This link of a robot wrist rolls on the end of the forearm and carries a fork that bends ±130° about it, with a 165 kg load centred 425 mm ahead of the bend axis; 1,500 a year, in oil mist. From the wrist centre (x forward, y along the bend axis), it bolts to the roll reducer at x = −211 (130 mm pilot, sixteen M8 on 114), to the bend reducer at y = 60 (76 mm pilot, twelve M10 on 96) and to a bearing stub at y = −60 (50 mm bore, four M5 on 61). Inside, a drive shaft on the roll axis runs in two 75 mm bearings between x = −211 and −42, and meets mitre gears at the centre, in grease. The fork's cheeks are 124 mm apart, and at full bend it passes 49 mm above or below the roll axis near x = −140.

The fork leaves 49 mm of radius and the bearings take 37.5, so the neck has to be strong in a thin wall. In ductile iron it is 92 mm outside and 75 inside. The static load bends it at x = −174 with about 1.07 kN m, and 1.07 × 10⁶ / 42,700 mm³ gives 25 MPa.

It is sand-cast round a core, which forms the neck's bore and the mitre gears' room, and milled from three sides. One 75 mm bore runs from the rear face to x = −42, so both bearings share a single cut and stay in line.

The hub is 116 mm across and 120 wide, which leaves 2 mm to each cheek. The rear flange is 148 mm across, with 25 mm under the M8 heads. Two M12 × 1.5 threads, on opposite sides of the hub, let grease in and out. An 8 mm dowel hole in each reducer face picks the one right position.

CAD program (build123d, mm):

```python
"""Wrist base."""

import math
from collections import namedtuple
from functools import cache
from build123d import *

FOREARM = 1225
STOCK = 3
EDGE = 0.5  # lead-in of turned edges
PITCH = {3: 0.5, 4: 0.7, 5: 0.8, 6: 1, 8: 1.25, 10: 1.5, 12: 1.75, 16: 2, 20: 2.5}
CLEAR = {3: 3.4, 4: 4.5, 5: 5.5, 6: 6.6, 8: 9, 10: 11, 12: 13.5, 16: 17.5, 20: 22}
PLUG = 12
PLUG_PITCH = 1.5
REAM_STOCK, REAM_SHORT = 0.3, 0.5  # what the drill leaves on a reamed diameter, and how much deeper it goes
DOWEL = (8, 16)
ZERO_HOLE = (6, 8)
X, Y, Z = Vector(1, 0, 0), Vector(0, 1, 0), Vector(0, 0, 1)
Drilled = namedtuple("Drilled", "at way d deep tap pitch thread ream", defaults=[0, 0, 0, False])  # from its mouth, against way
Seat = namedtuple("Seat", "at way d deep cored fit lead", defaults=[0, False, 0])  # a round cut from its floor, along way
Flat = namedtuple("Flat", "plane w h deep")  # a milled pad
Bearing = namedtuple("Bearing", "bore outside width")
Groove = namedtuple("Groove", "plane clip")  # from the plane along its normal


def side(y):
    """Seen from the near side: across is x, up is z."""
    return Plane.XZ.offset(-y)


def cross(x, z=0):
    """Seen from the front: across is y, up is z."""
    return Plane((x, 0, z), Y, X)


def moved(plane, u, v=0):
    return Plane(plane.from_local_coords((u, v)), plane.x_dir, plane.z_dir)


def behind(plane):
    """The same plane seen from its other side; across stays, so up turns over."""
    return Plane(plane.origin, plane.x_dir, -plane.z_dir)


def polar(r, angle):
    return r * math.cos(math.radians(angle)), r * math.sin(math.radians(angle))


def ring(count, r, start=0):
    return [polar(r, start + 360 * k / count) for k in range(count)]


def through(plane, spots, d, deep):
    return [Drilled(plane.from_local_coords(s), plane.z_dir, d, deep) for s in spots]


def tapped(plane, spots, m, thread, pitch=0, deep=0):
    pitch = pitch or PITCH[m]
    return [Drilled(plane.from_local_coords(s), plane.z_dir, round(m - pitch, 1), deep or thread + 3 * pitch, m, pitch, thread) for s in spots]


def reamed(plane, spots, d, deep):
    return [Drilled(plane.from_local_coords(s), plane.z_dir, d, deep, ream=True) for s in spots]


def faced(plane, d, cored=0, deep=STOCK):
    return [Seat(plane.origin, plane.z_dir, d, deep, cored)]


def bored(plane, d, deep, cored=None, lead=EDGE):
    """A fitting seat with a lead-in, from its mouth on the plane: H7."""
    return [Seat(plane.origin - plane.z_dir * deep, plane.z_dir, d, deep, d - 2 * STOCK if cored is None else cored, True, lead)]


def dowelled(plane, spots, play=0):
    """The hole for half of the dowel that clocks a joint."""
    return reamed(plane, spots, DOWEL[0] + play, DOWEL[1] / 2 + 1)


def zero_hole(centre, way, r):
    """Each link has one beside its joint; at the joint's zero a two-pin gauge enters both."""
    return reamed(Plane(Vector(centre) + way * r, z_dir=way), [(0, 0)], *ZERO_HOLE)


B_6009 = Bearing(45, 75, 16)
Reducer = namedtuple("Reducer", "pilot rim hub face screw screws")
J4_UNIT = Reducer(136, 176, 130, 29, 8, ring(12, 79, 15))
J4_SEAT = 985
J4_FACE = J4_SEAT + J4_UNIT.face - FOREARM
NECK_R, NECK_FLANGE_R, NECK_FLANGE_X, HUB_R, HUB_W = 46, 74, -186, 58, 120
J4_OUTPUT_SCREWS = ring(16, 57, 11.25)
J5_OUTPUT_SCREWS = ring(12, 48, 15)
J4_DOWEL = [(47, 0)]
J5_DOWEL = [(48, 0)]
NECK_SEAT_R, NECK_BEARING_X, NECK_CORE = 49.5, -42, 68
WRIST_TRUNNION_SCREWS = ring(4, 30.5, 45)
HUB_PLUGS = [Plane(way * HUB_R, X, way) for way in (Z, -Z)]
WRIST_BASE_SEATS = [*faced(behind(cross(J4_FACE - 3)), 154, NECK_CORE), *bored(behind(cross(J4_FACE - 3)), J4_UNIT.hub, 3, NECK_CORE),
                    *bored(behind(cross(J4_FACE)), B_6009.outside, NECK_BEARING_X - J4_FACE, NECK_CORE),
                    *faced(behind(cross(NECK_BEARING_X + 18)), 71, NECK_CORE, 18),  # room for the mitre pinion's tips
                    *faced(side(-HUB_W / 2), 122, 44), *bored(side(-HUB_W / 2), 50, 34), *faced(behind(side(HUB_W / 2)), 122, 70), *bored(behind(side(HUB_W / 2)), 76, 14)]
WRIST_BASE_HOLES = (through(behind(cross(J4_FACE)), J4_OUTPUT_SCREWS, CLEAR[8], NECK_FLANGE_X - J4_FACE) + tapped(behind(side(HUB_W / 2)), J5_OUTPUT_SCREWS, 10, 17, deep=19.5)
                    + tapped(side(-HUB_W / 2), WRIST_TRUNNION_SCREWS, 5, 11) + [h for p in HUB_PLUGS for h in tapped(p, [(0, 0)], PLUG, 14, PLUG_PITCH, 14)]
                    + dowelled(behind(cross(J4_FACE)), J4_DOWEL) + dowelled(behind(side(HUB_W / 2)), J5_DOWEL))
WRIST_BASE_ZEROS = zero_hole((J4_FACE + 12, 0, 0), Y, NECK_FLANGE_R) + zero_hole((0, 32, 0), -Z, HUB_R)


def corner_runs(points):
    """Start, middle, end and radius of the arc at each corner of a closed outline."""
    runs = []
    for a, b, c in zip([points[-1], *points], points, [*points[1:], points[0]]):
        at, r = Vector(*b[:2]), b[2] if len(b) > 2 else 0
        u, v = (Vector(*a[:2]) - at).normalized(), (Vector(*c[:2]) - at).normalized()
        half = math.radians(u.get_angle(v)) / 2
        runs.append((at + u * r / math.tan(half), at + (u + v).normalized() * r * (1 / math.sin(half) - 1) if r else at, at + v * r / math.tan(half), r))
    return runs


def rounded(points):
    """A closed outline; a third number rounds that corner."""
    runs = corner_runs(points)
    face = Face(Wire([Edge.make_three_point_arc(a, b, c) for a, b, c, r in runs if r] + [Edge.make_line(a[2], b[0]) for a, b in zip(runs, [*runs[1:], runs[0]])]))
    return face if face.normal_at().Z > 0 else -face


def sketch(plane, *outlines, circles=(), boxes=()):
    """Outlines, circles (u, v, diameter) and boxes (u, v, width, height, corner) as one face."""
    with BuildSketch() as s:
        for points in outlines:
            add(rounded(points))
        for u, v, d in circles:
            with Locations((u, v)):
                Circle(d / 2)
        for u, v, w, h, r in boxes:
            with Locations((u, v)):
                RectangleRounded(w, h, r) if r else Rectangle(w, h)
    return plane * s.sketch


def slab(face, amount, edge=0, both=False):
    """An extrusion whose far edges, or both ends' edges, are rounded."""
    with BuildPart() as p:
        extrude(face, amount)
        if edge:
            ends = p.faces().filter_by(GeomType.PLANE).sort_by(Axis(face.center(), face.faces()[0].normal_at() * amount))
            fillet(ends[-1].edges() + (ends[0].edges() if both else []), edge)
    return p.part


def boss(plane, d, amount, edge=0, at=(0, 0)):
    return slab(sketch(plane, circles=[(*at, d)]), amount, edge)


def blend(solids, radius):
    """Adds to the piece being built, with a fillet along the seam."""
    add(solids)
    fillet(edges(Select.NEW), radius)


def spun(points, plane=Plane.XY):
    """A solid of revolution from (radius, height) about the plane's normal."""
    return plane * Solid.revolve(Plane.XZ * rounded(points), 360, Axis.Z)


def cutter(cut):
    """The room that a seat, pad, groove or hole takes out."""
    if isinstance(cut, Flat):
        return Solid.make_box(cut.w, cut.h, cut.deep + 0.5, moved(cut.plane, -cut.w / 2, -cut.h / 2))
    if isinstance(cut, Groove):
        floor, mouth = cut.clip.groove / 2, cut.clip.d - cut.clip.groove / 2
        return spun([(floor, 0), (mouth, 0), (mouth, cut.clip.width), (floor, cut.clip.width)], cut.plane)
    plane, r = Plane(cut.at, z_dir=cut.way), cut.d / 2
    if isinstance(cut, Seat):
        mouth = [(r, cut.deep - cut.lead), (r + cut.lead, cut.deep)] if cut.lead else [(r, cut.deep + 0.5)]
        return spun([(0, 0), (r, 0), *mouth, (0, mouth[-1][1])], plane)
    wall = [(cut.tap / 2, 0), (cut.tap / 2, -cut.thread), (r, -cut.thread), (r, -cut.deep)] if cut.tap else [(r, 0), (r, -cut.deep)]
    wall += [(r - REAM_STOCK / 2, -cut.deep), (r - REAM_STOCK / 2, -cut.deep - REAM_SHORT)] * cut.ream
    return spun([(0, 0), *dict.fromkeys(wall), (0, wall[-1][1] - 0.6 * wall[-1][0])], plane)


def machined(blank, *lists):
    """The blank with its seats, pads and holes."""
    with BuildPart() as p:
        add(blank)
        for cuts in lists:
            large = [c for c in cuts if isinstance(c, Flat) or isinstance(c, Seat) and (c.d > 26 or c.fit)]
            for cut in large:
                add(cutter(cut), mode=Mode.SUBTRACT)
            if small := [cutter(c) for c in cuts if not any(c is other for other in large)]:
                add(small, mode=Mode.SUBTRACT)
    return p.part


@cache
def wrist_base_casting():
    with BuildPart() as p:
        add(spun([(0, J4_FACE - 3 - STOCK), (NECK_FLANGE_R, J4_FACE - 3 - STOCK), (NECK_FLANGE_R, NECK_FLANGE_X + STOCK), (NECK_R + 3, NECK_FLANGE_X + STOCK),
                  (NECK_R, NECK_FLANGE_X + 12), (NECK_R, 0), (0, 0)], cross(0)))
        blend(boss(side(HUB_W / 2 + STOCK), 2 * HUB_R, HUB_W + 2 * STOCK), 8)
        add(slab(sketch(side(-38), boxes=[(-120, 0, 34, 26, 5)]), 11, 2))
        add(boss(cross(0), NECK_CORE, -230), mode=Mode.SUBTRACT)
        add(spun([(0, -70), (35, -70), (35, -50), (38, -44), (38, -36), (46, -28, 6), (46, 28, 8), (22, 28), (22, 70), (0, 70)], side(0)), mode=Mode.SUBTRACT)
    return p.part


with BuildPart() as p:
    add(wrist_base_casting())
    add(spun([(NECK_SEAT_R, NECK_FLANGE_X), (80, NECK_FLANGE_X), (80, NECK_FLANGE_X + 6), (NECK_SEAT_R, NECK_FLANGE_X + 6)], cross(0)), mode=Mode.SUBTRACT)

result = machined(p.part, WRIST_BASE_SEATS, WRIST_BASE_HOLES + WRIST_BASE_ZEROS)
```
